- Holds and guides the sprung bolt that locks a 13 kg battery down in a drone.
- Datum: z from the mounting face, y outward from the aircraft's middle, x from the bolt's axis.
- Mounting: M5 threads at x ±12, y 197.5, under the face.
- Battery's side: y 147, moving vertically past the housing.
- Bolt, along y at z 14: 10 mm body from y 141 to 184, then a 6 mm stem. It moves 7 mm outward and must stop there.
- Spring round the stem: 8.5 mm outside, between y 184 and 204.
- A pull knob on the stem rests against the housing at y 208.
- Upward load on the bolt's nose, near y 144: 260 N, the battery at 2 g.
- Dust and wash water. One per aircraft, 400 a year.

The bolt needs a long guide close to the battery, and the spring needs a closed end. Both fit in one block, milled from 6061 and anodised. It runs from y 149, which leaves 2 mm to the battery, to y 208.

One stepped bore does the work. From the battery's side it is 10.1 mm wide to y 191, where its shoulder stops the bolt after 7 mm; 8.8 mm to y 204 for the spring; and 6.2 mm through the last 4 mm for the stem. With the bolt out, 35 mm of its body is guided.

The boss is 15 mm wide and 22 high, which leaves at least 2.4 mm round the bore. A foot 36 mm wide and 5 thick takes the screws on both sides. The load tries to tip the block about its outer edge: 260 × 64 / 10.5 = 1.6 kN, or 0.8 kN a screw, which an M5 holds easily.

The model, in CadQuery:

```python
"""Catch housing."""

import cadquery as cq

FRAME_Y = 210
BEAM_W = 25
BEAM_Y = FRAME_Y - BEAM_W / 2
TOP_SCREW_X = (216, 240)
SPRING_SEATS = (-27.5, -47.5)
SPRING_D = 8.5
BOLT_X, BOLT_H, BOLT_D, BOLT_STEM, BOLT_TRAVEL = sum(TOP_SCREW_X) / 2, 14, 10, 6, 7  # the battery's catch
BOLT_Y = (141, 184)
CATCH_Y = (149, 208)
CATCH_FOOT = (36, 5)
CATCH_BOSS = (15, 22)

BOLT_SPRING = (BOLT_Y[1], BOLT_Y[1] + SPRING_SEATS[0] - SPRING_SEATS[1])


def catch_holes():
    """The bolt's stepped bore, its stem's hole, and the two screws'."""
    mouth = cq.Workplane("XZ", origin=(0, CATCH_Y[0], BOLT_H))
    bolt = mouth.circle((BOLT_D + 0.1) / 2).extrude(-(BOLT_Y[1] + BOLT_TRAVEL - CATCH_Y[0]))
    spring = mouth.circle((SPRING_D + 0.3) / 2).extrude(-(BOLT_SPRING[1] - CATCH_Y[0]))
    stem = mouth.circle((BOLT_STEM + 0.2) / 2).extrude(-(CATCH_Y[1] - CATCH_Y[0]))
    screws = (
        cq.Workplane("XY")
        .pushPoints([(x - BOLT_X, BEAM_Y) for x in TOP_SCREW_X])
        .circle(5.5 / 2)
        .extrude(CATCH_FOOT[1])
    )
    return bolt, spring, stem, screws


def make_catch_housing():
    base = cq.Workplane("XY", origin=(0, CATCH_Y[0], 0))
    length = CATCH_Y[1] - CATCH_Y[0]
    foot = base.box(CATCH_FOOT[0], length, CATCH_FOOT[1], centered=(True, False, False))
    boss = base.box(CATCH_BOSS[0], length, CATCH_BOSS[1], centered=(True, False, False))
    housing = foot.union(boss)
    for hole in catch_holes():
        housing = housing.cut(hole)
    return housing


result = make_catch_housing()
```
